Robot link and reducer meet at this turning flange. Heights run outward from its inner face; "±" means mirrored about X and Y.

- Link: face at 33.35; 58 H6 pilot; M8 on 131 (±0, 20, 60, 80°) and 106 (±10, 70°); three M4 on 76.
- Posts at height 0: M14 × 35 screws on 110 (±40°), 20 mm engaged; 6 mm dowels on 120 (±25°), 12 proud.
- Main rollers: 9 × 8.8 mm, loose, on 159, every third upright, the others lying; thrust face at 8.85. Case bore 168.
- Shaft rollers: 8 mm, on 50, heights 12.4–20.4; SB 58 ring from 21.4.
- Sliding cross: top at 10.05, hub 78, span 130, rollers in a 38 mm guide along X.
- Disc lugs: to X 27.5, Y 62, height 9.7; orbit 0.45.
- Seal 148 × 170 × 8 from 24.35; caps 30 × 6 over screws; 14 × 8 plugs, 106 circle, ±90°.
- 4,450 N m; 2,000 yearly.

Two roller rows, a cross's rollers and a seal lip all run directly on this flange, so it is 100Cr6, forged, turned, milled and tapped, then hardened and ground.

The main raceway is 149.996 mm, which leaves the 9 mm rollers 0.004 mm of play in a 168 mm case. A 0.8 mm lead-in lets the flange pass over them while they are loose. The 58 mm bore serves twice: as raceway for the shaft rollers and, beyond the ring groove, as the link's pilot.

One pocket, 10.2 mm deep, holds the cross with 0.15 mm to spare. It joins the 38 mm guide, an 80 mm round for the hub and a 59 mm wide bay, where the lugs keep 1.55 mm at full orbit. Where the cross's rollers run, the foot of the guide's walls has an undercut 1 mm high and 0.4 mm deep instead of the pocket's 0.5 mm fillet. That fillet would start at height 9.7, but a 5 × 10 mm roller with 0.3 mm edges, once it has risen to the pocket's floor, keeps its full diameter up to 9.9 and would cut 0.04 mm into it. The undercut also lets the grinding wheel run out.

The screw heads sit at height 15, so 20 mm of each screw reaches the post. Caps sit 2 mm below the face. The step below the seal lies 1 mm clear of it.

The part in build123d (millimetres):

```python
"""Output flange."""

import math
from build123d import *

CASE_D = 200  # h7 locating bands
LENGTH = 86
LEAD_IN = 0.5
ROLLER_LEAD_IN = 0.8  # on each edge that is lowered over loose rollers
RELIEF_W, RELIEF = 1, 0.4  # wheel run-out beside the main raceway and the seal's track, and at the foot of the guide's walls
SEAL_W = 8
SEAL_SUNK = 0.5
THREADS = {4: (0.7, 3.3, 8, 11), 6: (1, 5, 12, 15), 8: (1.25, 6.8, 12, 16), 14: (2, 12, 23, 29)}
DRILL_POINT = 140
MID = 40  # plane between the discs; like LENGTH, OUTPUT_Z and OUTPUT_FACE, it counts from the case's rear end
TOOTH_BAND_W = 26
DISC_T = 13
DISC_GAP = 0.1  # between the discs, and to each flange
POST_H = 2 * DISC_T + 3 * DISC_GAP  # ground to set the main bearing's preload
MAIN_PCD = 159
MAIN_ROLLER_D = 9
MAIN_PLAY = 0.004  # radial, set by the gauge of the upright rollers
FLANGE_RACE_D = MAIN_PCD - MAIN_ROLLER_D - MAIN_PLAY
FLANGE_D = 167
FACE_D = 148
FACE_CHAMFER = 0.8
OUTPUT_PROUD = 0.5  # a flat link on the output face clears the case's rim
OUTPUT_FACE = LENGTH + OUTPUT_PROUD
OUTPUT_Z = MID + POST_H / 2
OUTPUT_T = OUTPUT_FACE - OUTPUT_Z
THRUST_H = TOOTH_BAND_W / 2 + MAIN_ROLLER_D - POST_H / 2
SEAL_STEP_H = LENGTH - SEAL_SUNK - SEAL_W - 1 - OUTPUT_Z  # a millimetre under the seal
SEAL_RELIEF_W = 1.1
BORE_D = 58  # H6, for the driven link's pilot
BORE_CHAMFER = 1
OUTPUT_THREAD = 8
OUTPUT_THREAD_MOUTH = 9
OUTER_PCD, OUTER_ANGLES = 131, (0, 20, 60, 80)  # mirrored about both axes
INNER_PCD, INNER_ANGLES = 106, (10, 70)
COVER_PCD, COVER_COUNT = 76, 3
COVER_THREAD = 4
COVER_THREAD_MOUTH = 5
CAP_D, CAP_H = 30, 6
CAP_SUNK = 2
CAP_MOUTH = 32
PLUG_D = 14
PLUG_H = 8
GREASE_D = 8
POST_PCD, POST_ANGLE = 110, 40
BOLT_HOLE_D = 15  # ISO 273 fine
BOLT_SEAT_D, BOLT_SEAT_H = 24, 15
DOWEL_PCD, DOWEL_ANGLE = 120, 25
DOWEL_D, DOWEL_L = 6, 22  # ISO 2338; they lead the output flange before it meets any roller
DOWEL_SUNK = 10
DOWEL_HOLE_D = DOWEL_D + 0.02  # ground; F7, which slips over an m6 dowel
DOWEL_HOLE_DEPTH = DOWEL_L - DOWEL_SUNK + 0.5
CROSS_HUB_D = 78
ARM_W = 28  # between the roller tracks
CROSS_ROLLER_D = 5
ROW_AT = 49
GUIDE_W = ARM_W + 2 * CROSS_ROLLER_D  # ground within 0.005, as the arms are; the rollers' gauge leaves 0 to 0.001 of play
LUG_R = 2
POCKET_DEPTH = 10.2
CHANNEL_L = 135
GUIDE_RELIEF_L = 123  # past the outermost rollers' contact, short of the channel's round corners
BAY_W, BAY_D = 59, 140
HUB_ROOM_D = CROSS_HUB_D + 2
POCKET_R = 5.5
FLOOR_R = 0.5  # at the foot of the pocket walls, but for the guide's undercut, and of the cap and screw seats
SHOULDER_H = 25.5  # on the shaft; like SHIM_H and RING_H, it counts from the plane between the discs
SHAFT_ROLLER_L = 8
END_PLAY = 0.03
SHIM_T = 1
RING_D = 59.2
RING_T = 1.5
RING_GROOVE_W = 1.6
SHIM_H = SHOULDER_H + SHAFT_ROLLER_L + 2 * END_PLAY
RING_H = SHIM_H + SHIM_T
RING_GROOVE_H = RING_H + RING_T - RING_GROOVE_W - POST_H / 2


def polar(pcd, angle):
    return pcd / 2 * math.cos(math.radians(angle)), pcd / 2 * math.sin(math.radians(angle))


def spaced(pcd, count, start=0):
    return [polar(pcd, start + 360 * k / count) for k in range(count)]


def mirrored(pcd, angles):
    return [polar(pcd, a) for a in sorted({b % 360 for a in angles for b in (a, 180 - a, 180 + a, -a)})]


OUTPUT_THREADS = mirrored(OUTER_PCD, OUTER_ANGLES) + mirrored(INNER_PCD, INNER_ANGLES)
COVER_THREADS = spaced(COVER_PCD, COVER_COUNT)
GREASE_HOLES = spaced(INNER_PCD, 2, 90)
POSTS = mirrored(POST_PCD, [POST_ANGLE])
DOWELS = mirrored(DOWEL_PCD, [DOWEL_ANGLE])


def point_h(d):
    """Height of a drill's point."""
    return d / 2 / math.tan(math.radians(DRILL_POINT / 2))


def half_section(*corners):
    """A profile of (diameter, height) corners, to be revolved about Z."""
    with BuildSketch(Plane.XZ) as profile:
        with BuildLine():
            Polyline([(d / 2, z) for d, z in corners], close=True)
        make_face()
    return profile.sketch


def relief(d, shoulder, way, inside=False, width=RELIEF_W):
    """Corners of the groove that ends a raceway at its shoulder; the raceway lies on the side `way`."""
    bottom = d + 2 * RELIEF if inside else d - 2 * RELIEF
    return [(d, shoulder + way * width), (bottom, shoulder + way * width), (bottom, shoulder)]


def tapped_hole(size, mouth):
    """A countersunk blind thread, down from z = 0."""
    _, core, depth, drilled = THREADS[size]
    with BuildPart() as hole:
        revolve(half_section((0, 0), (mouth, 0), (size, (size - mouth) / 2), (size, -depth), (core, -depth),
                             (core, -drilled), (0, -drilled - point_h(core))), Axis.Z)
    return hole.part


def pin_hole(d, mouth, depth):
    """A countersunk blind dowel hole, down from z = 0."""
    with BuildPart() as hole:
        revolve(half_section((0, 0), (mouth, 0), (d, (d - mouth) / 2), (d, -depth), (0, -depth - point_h(d))), Axis.Z)
    return hole.part


def pocket_outline():
    """A flange's room for the cross: the guide channel along X, the bay for the disc's lugs along Y, and a round for the hub."""
    with BuildSketch() as pocket:
        Circle(BAY_D / 2)
        Rectangle(BAY_W, CASE_D, mode=Mode.INTERSECT)
        Rectangle(CHANNEL_L, GUIDE_W)
        Circle(HUB_ROOM_D / 2)
        fillet([v for v in pocket.vertices() if math.hypot(v.X, v.Y) < ROW_AT], LUG_R)
        fillet([v for v in pocket.vertices() if math.hypot(v.X, v.Y) > ROW_AT], POCKET_R)
    return pocket.sketch


def cross_pocket():
    with BuildPart() as pocket:
        extrude(pocket_outline(), POCKET_DEPTH)
        fillet(pocket.edges().group_by(Axis.Z)[-1], FLOOR_R)
        with Locations((0, 0, POCKET_DEPTH - RELIEF_W / 2)):  # the guide's undercut, which keeps the fillet off the rollers
            Box(GUIDE_RELIEF_L, GUIDE_W + 2 * RELIEF, RELIEF_W)
    return pocket.part


def flange_section(thickness, *outer_end):
    """The flange's turned profile: main raceway, shaft raceway and snap ring groove, closed by the corners of its outer end."""
    return half_section(
        (BORE_D + 2 * LEAD_IN, 0), (FLANGE_RACE_D - 2 * ROLLER_LEAD_IN, 0), (FLANGE_RACE_D, ROLLER_LEAD_IN),
        *relief(FLANGE_RACE_D, THRUST_H, -1), (FLANGE_D, THRUST_H), *outer_end,
        (BORE_D + 2 * BORE_CHAMFER, thickness), (BORE_D, thickness - BORE_CHAMFER),
        (BORE_D, RING_GROOVE_H + RING_GROOVE_W), (RING_D, RING_GROOVE_H + RING_GROOVE_W),
        (RING_D, RING_GROOVE_H), (BORE_D, RING_GROOVE_H),
        (BORE_D, POCKET_DEPTH + LEAD_IN), (BORE_D + 2 * LEAD_IN, POCKET_DEPTH))


thread, small = tapped_hole(OUTPUT_THREAD, OUTPUT_THREAD_MOUTH), tapped_hole(COVER_THREAD, COVER_THREAD_MOUTH)
pin = pin_hole(DOWEL_HOLE_D, DOWEL_D + 2 * LEAD_IN, DOWEL_HOLE_DEPTH)
with BuildPart() as flange:
    revolve(flange_section(
        OUTPUT_T, (FLANGE_D, SEAL_STEP_H - LEAD_IN), (FLANGE_D - 2 * LEAD_IN, SEAL_STEP_H),
        *reversed(relief(FACE_D, SEAL_STEP_H, 1, width=SEAL_RELIEF_W)),
        (FACE_D, OUTPUT_T - FACE_CHAMFER), (FACE_D - 2 * FACE_CHAMFER, OUTPUT_T)), Axis.Z)
    add(cross_pocket(), mode=Mode.SUBTRACT)
    chamfer(flange.faces().sort_by(Axis.Z)[0].inner_wires()[0].edges(), ROLLER_LEAD_IN)
    with Locations(Plane.XY.offset(OUTPUT_T)):
        with Locations(*POSTS):
            CounterBoreHole(BOLT_HOLE_D / 2, BOLT_SEAT_D / 2, OUTPUT_T - BOLT_SEAT_H)
            CounterSinkHole(CAP_D / 2, CAP_MOUTH / 2, CAP_SUNK + CAP_H, 90)
        for d in (CAP_D, BOLT_SEAT_D):
            rims = flange.edges().filter_by(GeomType.CIRCLE).filter_by(lambda edge: math.isclose(edge.radius, d / 2))
            fillet(rims.group_by(Axis.Z)[0], FLOOR_R)
        with Locations(*GREASE_HOLES):
            CounterBoreHole(GREASE_D / 2, PLUG_D / 2, PLUG_H)
        with Locations(*OUTPUT_THREADS):
            add(thread, mode=Mode.SUBTRACT)
        with Locations(*COVER_THREADS):
            add(small, mode=Mode.SUBTRACT)
    with Locations(*DOWELS):
        add(pin, rotation=(180, 0, 0), mode=Mode.SUBTRACT)

result = flange.part
```
